Every few beats a metronome sounds a small bell; this is the bell. It has to ring clearly from a very light blow, about 0.04 mJ.

It mounts on the end of a fixed post with an M3 screw. Take the post's end face and axis as datum. A brass hammer with a rounded top strikes from below, 12.5 mm out from the end face. At rest its top is 17.9 mm from the axis, and the gap to the bell should be about 0.9 mm. The hammer must touch only for an instant.

A turning drum comes within 18.4 mm of the axis on one side, and the case wall stands 20 mm out from the end face. The bell is hidden inside the case, in dry indoor air. Quantity: 50,000 a year.

A light blow rings best on a thin metal shell that is held only at its centre, with a free rim. I draw a dome from 0.8 mm DC01 steel and nickel-plate it against rust.

The hammer's place fixes the radius: 17 mm at 12.5 mm from the crown leaves the 0.9 mm gap. The wall flares slightly to 17.15 mm at the mouth, which still clears the drum by more than 1 mm. At 15 mm deep, the bell is struck 2.5 mm from its rim, where the shell moves freely, and the mouth stays 5 mm from the case.

The crown is flat round a 3.2 mm hole, so post and screw seat squarely. A 9 mm corner radius leads into the wall and lets the metal flow. The blank is about 50 mm across, 1.47 times the bell's diameter, which one draw can manage.

The part in CadQuery (millimetres):

```python
"""Bell."""

import cadquery as cq

BELL_D = 34
BELL_H = 15
BELL_T = 0.8
BELL_ROUND = 9
BELL_HOLE = 3.2


def lathed(profile):
    """Revolves a sketch (r, z) about z."""
    return cq.Workplane("XZ").placeSketch(profile).revolve(360, (0, 0, 0), (0, 1, 0))


def bell_profile(inset):
    r = BELL_D / 2 - inset
    corners = [(0, inset), (r - 0.6, inset), (r + 0.15, BELL_H), (0, BELL_H), (0, inset)]
    return cq.Sketch().polygon(corners).vertices("<<X[1]").fillet(BELL_ROUND - inset)


result = (
    lathed(bell_profile(0))
    .cut(lathed(bell_profile(BELL_T)))
    .faces("<Z")
    .workplane(origin=(0, 0, 0))
    .hole(BELL_HOLE)
)
```
